A prosthetic ankle needs a standard male pyramid on its flat deck, so that a clinic can tilt the pylon by 7° each way; it carries 186 N m of bending in stance and is wet with sweat. Measured up from the deck, the pylon's receiver rides on a dome of 25 mm radius centred 8 mm below it, and four M8 set screws grip 15° flats at 23 mm; the standard stud is 17 mm across the flats at its top, at 27.5 mm. The deck has a 14 mm pilot bore 4 mm deep, an M8 screw in the centre reaching 8 mm up, three M5 at 14.5 mm radius (in front, and 45° to each side of the back) reaching 6 mm, and two 4 mm dowels 28 mm apart standing 5 mm proud, while the covers close with a 40.6 mm opening on a 38 × 1.5 mm O-ring at 2.6 mm; 500 a year.

The standard fixes the stud, so only the material can make its neck strong enough. I estimate up to 470 MPa in the neck's notch in stance. Grade 5 titanium bears about 500 for a long life and doesn't pit in sweat. That is a thin margin, to be proved by test.

I turn dome, stud, skirt and pilot, then mill the four flats in pairs. The flats lean inward toward the neck, so tightening the set screws draws the receiver down onto the dome. A 4.2 mm radius runs out the foot of each flat.

Below the dome is a straight skirt of 40 mm diameter, which gives the widest face on the deck. Its groove is 2 mm wide and 38.2 mm across at the root, which leaves the O-ring 1.2 mm of its 1.5 and so squeezes it by a fifth. The pilot centres the piece. The dowel holes are 4.3 mm, so the dowels limit turning without fighting the pilot.

CAD program (CadQuery, mm):

```python
"""Ankle pyramid. Its z runs up from the dome's centre, so the deck is at z = 8; the front is -x.

Only LOWER_DOME_Z and DECK_Z are measured in the whole leg.
"""

import math
import cadquery as cq

COARSE = {2: 0.4, 2.5: 0.45, 3: 0.5, 4: 0.7, 5: 0.8, 6: 1, 8: 1.25, 10: 1.5}


def polar(r, degrees):
    return r * math.cos(math.radians(degrees)), r * math.sin(math.radians(degrees))


def tan(degrees):
    return math.tan(math.radians(degrees))


RUNNING = 0.04
DOME_R, DOME_FOOT = 25, 15
PYRAMID_TOP, PYRAMID_FLOOR, PYRAMID_WIDE, PYRAMID_D, PYRAMID_SLOPE, NECK_R = 35.5, 22.8, 17, 22, 15, 4.2
LOWER_DOME_Z = 178
QUARTERS = (0, 90, 180, 270)
DECK_Z = 186
PILOT_D = 14
PILOT_H = 3
DOWEL_Y = 14
DOWEL_D = 4
DOWEL_L = 10
DECK_SCREW_R = 14.5
DECK_SCREWS = [polar(DECK_SCREW_R, angle) for angle in (180, -45, 45)]
PYRAMID_BASE = DECK_Z - LOWER_DOME_Z
SEAL_Z = 10.6
SEAL_GROOVE_D = 38.2
SEAL_GROOVE_W = 2


def drilling(at, d, depth, thread=0):
    """The waste of a hole going up from `at`. With `thread` it is tapped that deep to the size d.

    A blind thread has its core hole and the drill's point beyond it.
    """
    r = d / 2
    wall = [(0, -1), (r, -1)]
    if thread:
        core = r - COARSE[d] / 2
        wall += [(r, thread), (core, thread), (core, depth), (0, depth + core * tan(20))]
    else:
        wall += [(r, depth), (0, depth)]
    return cq.Workplane("XZ", origin=at).polyline(wall).close().revolve(360, (0, 0), (0, 1))


def dome_z(r, radius=DOME_R):
    return math.sqrt(radius ** 2 - r ** 2)


def pyramid_blank(base):
    """The turned dome and the stud on it; base runs from the axis out to the dome's foot."""
    r = PYRAMID_D / 2
    start = (r, dome_z(r))
    return (
        cq.Workplane("XZ")
        .polyline([start, (r, PYRAMID_TOP - 0.8), (r - 0.8, PYRAMID_TOP), (0, PYRAMID_TOP), *base, (dome_z(DOME_FOOT), DOME_FOOT)])
        .threePointArc(polar(DOME_R, 50), start)
        .close()
        .revolve(360, (0, 0), (0, 1))
    )


def pyramid_flat():
    """The waste beside one flat of the pyramid, on the +x side."""
    half = lambda z: PYRAMID_WIDE / 2 - (PYRAMID_TOP - z) * tan(PYRAMID_SLOPE)
    over = PYRAMID_TOP + 1
    corner = (half(PYRAMID_FLOOR), PYRAMID_FLOOR)
    waste = (
        cq.Sketch()
        .polygon([corner, (PYRAMID_D, PYRAMID_FLOOR), (PYRAMID_D, over), (half(over), over), corner])
        .vertices("<X")
        .fillet(NECK_R)
    )
    return cq.Workplane("XZ").placeSketch(waste).extrude(PYRAMID_D, both=True)


pilot, foot, skirt, root = (PILOT_D - RUNNING) / 2, PYRAMID_BASE - PILOT_H, dome_z(DOME_FOOT), SEAL_GROOVE_D / 2
low, high = SEAL_Z - SEAL_GROOVE_W / 2, SEAL_Z + SEAL_GROOVE_W / 2

pyramid = pyramid_blank([(0, foot), (pilot - 0.5, foot), (pilot, foot + 0.5), (pilot, PYRAMID_BASE), (skirt, PYRAMID_BASE), (skirt, low), (root, low), (root, high), (skirt, high)])

flat = pyramid_flat()
for angle in QUARTERS:
    pyramid = pyramid.cut(flat.rotate((0, 0, 0), (0, 0, 1), angle))

pyramid = pyramid.cut(drilling((0, 0, foot), 8, 15, thread=13))
for s in (-1, 1):
    pyramid = pyramid.cut(drilling((0, s * DOWEL_Y, PYRAMID_BASE), DOWEL_D + 0.3, DOWEL_L / 2 + 0.8))
for x, y in DECK_SCREWS:
    pyramid = pyramid.cut(drilling((x, y, PYRAMID_BASE), 5, 8.6, thread=7.3))

result = pyramid
```
